Each foot of a small running figure hangs from its shin, can be posed by hand and then stays as set. Datum: the ankle pin's axis; forward and up positive.

- Shin: 14.5 mm wide and 10 mm deep, ending 5.4 mm below datum, where its edges are rounded by 1 mm. It has a fork slot 4 mm wide, open to 7.5 mm above datum, with a 3.04 mm pin across it.
- Pose range about 11° each way, held by friction while the leg swings 100 times a minute.
- A driving wire, 3 mm thick, passes close behind. At its nearest, its centre line runs parallel to the shin 8.6 mm behind datum. From 14.4 mm below datum it slants forward, at 42° to the shin. It must never touch.
- The lid below is 26.7 mm under datum at the lowest point of the stride.
- The same part serves left and right. Indoors; two a year.

The wire decides the heel. A square heel 5.5 mm behind the pin would run into it near the sole. I rake the heel forward by 6 mm over the foot's 11 mm height. It then clears the sleeve by 2.6 mm with a straight ankle and by 1.2 mm when set fully back.

The sole lies 17.1 mm below the pin, well above the lid. The toes reach 15 mm forward, with four gaps that run on as grooves along the sole.

A 3.3 mm tongue enters the 4 mm fork. The foot's top is 0.7 mm below the shin's end, and this gap gives the 11° each way. The tongue's hole is 3.4 mm, loose on the pin. A 4.6 mm seat at one mouth takes a 3 x 1 mm O-ring, squeezed by 22 %, which gives the friction.

Apart from that seat it is symmetrical, so one PLA part does for both sides. It prints on its sole, and the hole and the seat are drilled.

The part in CadQuery (millimetres):

```python
"""Foot."""

import cadquery as cq

TONGUE_HOLE = 3.4
TONGUE_W = 3.3
RING_SEAT_D = 4.6
RING_SEAT_L = 1.4
FOOT_W, FOOT_TOP, FOOT_H, ANKLE_TONGUE = 13.5, 6.1, 11, 5
HEEL, HEEL_RAKE, TOES, TOE_H = 5.5, 6, 15, 4  # the rake clears the leg's wire
TOE_GAP, SOLE_GROOVE = 0.8, 0.6
UP = (True, True, False)


def friction_hole():
    """A tongue's hole, with the seat of the O-ring that grips the pin. The pin comes from +x, and pushes the ring home."""
    hole = cq.Workplane("YZ").circle(TONGUE_HOLE / 2).extrude(TONGUE_W / 2, both=True)
    seat = cq.Workplane("YZ", origin=(TONGUE_W / 2, 0, 0)).circle(RING_SEAT_D / 2).extrude(-RING_SEAT_L)
    return hole.union(seat)


def tongue(half, top, root):
    """The side view of a hinge tongue: round above its pin, straight down into its link."""
    return (
        cq.Workplane("YZ")
        .moveTo(-half, -root)
        .lineTo(half, -root)
        .lineTo(half, top - half)
        .threePointArc((0, top), (-half, top - half))
        .close()
    )


sole = -FOOT_TOP - FOOT_H
foot = (
    cq.Workplane("YZ")
    .polyline([(HEEL_RAKE - HEEL, sole), (TOES, sole), (TOES, sole + TOE_H), (HEEL, -FOOT_TOP), (-HEEL, -FOOT_TOP)])
    .close()
    .extrude(FOOT_W / 2, both=True)
    .edges("|X and (not <Z)")
    .fillet(1.5)
    .faces("|X")
    .edges()
    .chamfer(0.9)
)

# five toes, whose gaps run on along the sole
toes = cq.Workplane("XY", origin=(0, TOES, sole)).rarray(FOOT_W / 5, 1, 4, 1)
foot = foot.cut(toes.box(TOE_GAP, 7, FOOT_H, centered=UP, combine=False))
foot = foot.cut(toes.box(TOE_GAP, 2 * (TOES + HEEL), SOLE_GROOVE, centered=UP, combine=False))

foot = foot.union(tongue(4, ANKLE_TONGUE, FOOT_TOP + 1).extrude(TONGUE_W / 2, both=True))
foot = foot.cut(friction_hole())

result = foot
```
